Balls of 4 mm run in an open groove along each side of a slider. When the slider is out of its housing nothing holds them in. Design what does, 600 a year.

1. Datum: slider's middle x 0, centreline y 0. The balls' centres run at y 21 from x −38.5 to 38.5.
2. At each end they turn inward on a 4 mm radius about y 17, through a round way of 4.4 mm inside a plastic cap. The caps end at x ±47.2.
3. The piece must also guide balls smoothly into the caps.
4. The caps are split in the balls' plane and can be slit there to hold it.
5. In the housing, a raceway faces the balls. Behind them it has a relief 1.5 mm wide that reaches y 24.25.
6. The last balls are pressed in past the piece, which must spring back.

The only free space behind the balls is the 1.5 mm relief, so a round wire fits best. At 0.8 mm, centred at y 23.6, it stands 0.2 behind the balls and 0.25 off the relief's floor, with 0.35 free on each side. Along the row it touches nothing in normal running, and a loose ball won't fall past it.

Hard 301 stainless is springy enough to give way when the balls are pressed in, and doesn't rust if the grease is washed out.

At each end of the 77 mm straight, the wire bends through 45° at a centreline radius of 6.6. Its inner side then lies at 6.2, exactly the outer wall of the 4.4 way, so the balls meet no step. A reverse bend of R1.6 turns it parallel again into a 2.8 mm tail, which lies in the cap's slit and ends 0.1 inside the cap. The bend and tail stop the wire from sliding or turning. All bends lie in one plane.

The model, in FreeCAD:

```python
"""Ball retainer. A wire that keeps the open row in the slider, and leads the balls on a tangent into the caps, where its tails stick."""

import math
import FreeCAD as App
import Part
from FreeCAD import Vector

LOAD_Y, RETURN_Y, RETURN_D = 21, 13, 4.4
TURN_R, TURN_Y = (LOAD_Y - RETURN_Y) / 2, (LOAD_Y + RETURN_Y) / 2
SLIDER_L = 80
CAP_SEAT_DEPTH = 1.5
ROW_L = SLIDER_L - 2 * CAP_SEAT_DEPTH
RETURN_CAP_L = 8.7
WIRE_D = 0.8
WIRE_ANGLE = 45
WIRE_R = 1.6


def wire_turn():
    """Radius at which the ball retainer lines the outside of a turn; x from the cap's seat and y of the start of its straight tail."""
    r, a = TURN_R + (RETURN_D + WIRE_D) / 2, math.radians(WIRE_ANGLE)
    return r, (r + WIRE_R) * math.sin(a), TURN_Y + (r + WIRE_R) * math.cos(a) - WIRE_R


def wire_tail():
    return RETURN_CAP_L - 0.1 - wire_turn()[1]


def arc_point(center, radius, angle):
    """Point on an arc, with the angle in degrees from +y towards +x."""
    a = math.radians(angle)
    return center + Vector(radius * math.sin(a), radius * math.cos(a), 0)


r, tail_x, tail_y = wire_turn()
turn_center = Vector(ROW_L / 2, TURN_Y, 0)
knee_center = Vector(ROW_L / 2 + tail_x, tail_y + WIRE_R, 0)

row_start = Vector(0, TURN_Y + r, 0)
row_end = Vector(ROW_L / 2, TURN_Y + r, 0)
turn_end = arc_point(turn_center, r, WIRE_ANGLE)
knee_end = Vector(ROW_L / 2 + tail_x, tail_y, 0)

row = Part.LineSegment(row_start, row_end)
turn = Part.Arc(row_end, arc_point(turn_center, r, WIRE_ANGLE / 2), turn_end)
knee = Part.Arc(turn_end, arc_point(knee_center, WIRE_R, 180 + WIRE_ANGLE / 2), knee_end)
tail = Part.LineSegment(knee_end, knee_end + Vector(wire_tail(), 0, 0))
path = Part.Wire([c.toShape() for c in (row, turn, knee, tail)])

profile = Part.Wire([Part.makeCircle(WIRE_D / 2, row_start, Vector(1, 0, 0))])
half = path.makePipeShell([profile], True, False)
wire = half.fuse(half.mirror(Vector(0, 0, 0), Vector(1, 0, 0)))

result = wire
Part.show(result)
```
